Each tape robot has two gear motors that stand upright before its steel mast, shaft down, and each needs one of these holders: 8,000 a year. The motor is 16 mm across with a 5 mm spigot and two M2 threads on an 11 mm circle, on a line at 60° to the mast; its axis must lie 12 mm from the mast's face, because that sets the gear mesh, and its face 3.5 mm above the top of its 14.4 mm pinion. The mast has two 3.1 mm holes for M3 screws from behind, level with the axis and 12.8 and 22.8 mm above the pinion's top, and the tooth force reaches 17 N, square to the mast, 2 mm below that top.

An angle of 1.5 mm galvanised steel, laser-cut and bent once, joins motor and mast.

The thickness follows from the 3.5 mm between pinion and motor. The plate takes 1.5 mm and the M2 screw heads 1.6 mm, so 0.4 mm stays free. The pinion covers those screws and goes on after them.

A 5.2 mm hole centres the motor by its spigot. The upright's back lies 12 mm from the axis, flat on the mast. Its two M3 clinch nuts stand out 1.5 mm toward the motor and clear it by 1 mm, so the screws go in from behind with no nut to hold.

At the lower nut's 4.2 mm hole, 12.8 mm of the 17 mm width remain. The tooth force acts 14.8 mm below: 17 x 14.8 / (12.8 x 1.5² / 6) = 52 MPa, which steel bears easily.

The model, in CadQuery:

```python
"""Motor bracket. x = y = 0 is the motor's axis, y runs toward the mast, and z = 0 lies 10.2 mm below the pinion's top.

MAST_Y and MOTOR_AT are places on the robot; only their difference in y, 12 mm, counts here.
"""

from math import cos, radians, sin
import cadquery as cq

CLINCH_HOLE = 4.2
MAST_Y = 106
MOTOR_AT = (95.5, 94)
BRACKET_Z = 12.2
BRACKET_T = 1.5
BRACKET_SCREWS = (23, 33)
MOTOR_SCREWS = [(5.5 * cos(radians(a)), 5.5 * sin(radians(a))) for a in (60, 240)]

y = MAST_Y - MOTOR_AT[1]
top = BRACKET_SCREWS[1] + 6
inner, outer = BRACKET_T, 2 * BRACKET_T

# Bent sheet
bracket = (
    cq.Workplane("YZ")
    .moveTo(-7.5, BRACKET_Z)
    .lineTo(y - outer, BRACKET_Z)
    .tangentArcPoint((outer, outer))
    .lineTo(y, top)
    .lineTo(y - BRACKET_T, top)
    .lineTo(y - BRACKET_T, BRACKET_Z + outer)
    .tangentArcPoint((-inner, -inner))
    .lineTo(-7.5, BRACKET_Z + BRACKET_T)
    .close()
    .extrude(17 / 2, both=True)
)

# Motor boss and screws
base = cq.Workplane("XY", origin=(0, 0, BRACKET_Z))
bracket = bracket.cut(base.circle(5.2 / 2).extrude(BRACKET_T))
bracket = bracket.cut(base.pushPoints(MOTOR_SCREWS).circle(2.2 / 2).extrude(BRACKET_T))

# Clinch holes towards the mast
bracket = bracket.cut(
    cq.Workplane("XZ", origin=(0, y, 0))
    .pushPoints([(0, z) for z in BRACKET_SCREWS])
    .circle(CLINCH_HOLE / 2)
    .extrude(BRACKET_T)
)

result = bracket
```
